- Four of these carry a winch shelf above a welded aluminium ramp; 20 a year.
- Datum: the ramp's top face. The shelf's underside is 363 mm above it. The shelf's own frame, 40 mm deep, joins the legs just below the shelf.
- The legs' centres form a rectangle 360 mm long and 700 mm wide. The ramp's outer edges are at ±370 mm, and the legs may not stand out past them.
- The winch rope pulls aft with 1,800 N, 397 mm above the ramp. Push rods load the tower's top with up to 2,500 N a side, nearly parallel to the legs and 85 mm outboard of their centres.
- Through the aft pair run up to three cables, 5 to 8 mm thick. They pass a 25 mm hole in the ramp below.
- Salt spray; the tower's mass has to be tipped with the ramp.

Each leg takes a quarter of the rope's pull, 450 N. If the shelf frame gave no help at all, the foot would see 450 × 397 = 179 N m. Aluminium tube 40 × 40 × 2 mm has a section modulus of 3,470 mm³, so that is 52 MPa. I allow 110 beside a weld. The couple between the front and rear legs adds about 1,000 N along each, and the push rods 1,250 N: together 8 MPa. The rods' offset bends a leg with at most 2,500 × 85/2 = 106 N m, or 31 MPa. That makes 91 in all.

With its centre 350 mm out, a 40 mm tube ends exactly at the ramp's edge. Its inside is 36 mm square, wider than the 25 mm cable hole, so all four legs can be the same piece. They are sawn square to 363 mm and welded to ramp and shelf. No holes are needed.

The part in build123d (millimetres):

```python
"""Lower leg, drawn lying down: x = 0 is its foot on the ramp's top face, and x runs up to the shelf."""

from collections import namedtuple
from functools import cache
from math import radians, tan
from build123d import *

X = Vector(1, 0, 0)
Stock = namedtuple("Stock", "type w h wall r", defaults=(0, 0))
TUBE = 40
HALF = TUBE / 2
ALLOY_TUBE = Stock("box", TUBE, TUBE, 2, 4)
SLOT_W, SLOT_LIP, SLOT_ROOM, SLOT_SHOULDER, SLOT_DEPTH, SLOT_FLOOR = 8.2, 4.3, 20, 8.2, 12.2, 12
PROFILE_CORE, PROFILE_VOID, PROFILE_VOID_R, PROFILE_VOID_AT = 6.8, 6.8, 2, 15
RAMP_TOP = 240
SHELF_Z = 608
SHELF_T = 5


@cache
def section(stock):
    with BuildSketch() as cut:
        if stock.type == "rect":
            Rectangle(stock.w, stock.h)
        elif stock.type == "box":
            RectangleRounded(stock.w, stock.h, stock.r)
            RectangleRounded(stock.w - 2 * stock.wall, stock.h - 2 * stock.wall, stock.r - stock.wall, mode=Mode.SUBTRACT)
        elif stock.type == "channel":
            Rectangle(stock.w, stock.h, align=(Align.CENTER, Align.MIN))
            with Locations((0, stock.wall)):
                Rectangle(stock.w - 2 * stock.wall, stock.h, align=(Align.CENTER, Align.MIN), mode=Mode.SUBTRACT)
        elif stock.type == "profile":
            RectangleRounded(stock.w, stock.h, stock.r)
            Circle(PROFILE_CORE / 2, mode=Mode.SUBTRACT)
            with GridLocations(2 * PROFILE_VOID_AT, 2 * PROFILE_VOID_AT, 2, 2):
                RectangleRounded(PROFILE_VOID, PROFILE_VOID, PROFILE_VOID_R, mode=Mode.SUBTRACT)
            flank = [(0, SLOT_W), (SLOT_LIP, SLOT_W), (SLOT_LIP, SLOT_ROOM), (SLOT_SHOULDER, SLOT_ROOM), (SLOT_DEPTH, SLOT_FLOOR)]
            with PolarLocations(HALF, 4):
                Polygon(*[(-d, w / 2) for d, w in flank], *[(-d, -w / 2) for d, w in flank[::-1]], align=None, mode=Mode.SUBTRACT)
        else:
            Circle(stock.w / 2)
            if stock.wall:
                Circle(stock.w / 2 - stock.wall, mode=Mode.SUBTRACT)
    return cut.sketch


def bar(stock, length, start=(0, 0), end=(0, 0)):
    """A sawn length along x from 0; start and end are each a mitre (over y) and a bevel (over z)."""
    spare = stock.w if any(start + end) else 0
    extrude(Plane.YZ.offset(-spare) * section(stock), length + 2 * spare, dir=X)
    if spare:
        for x, (mitre, bevel), keep in ((0, start, Keep.TOP), (length, end, Keep.BOTTOM)):
            split(bisect_by=Plane((x, 0, 0), z_dir=(1, -tan(radians(mitre)), -tan(radians(bevel)))), keep=keep)


with BuildPart() as tube:
    bar(ALLOY_TUBE, SHELF_Z - SHELF_T - RAMP_TOP)

result = tube.part
```
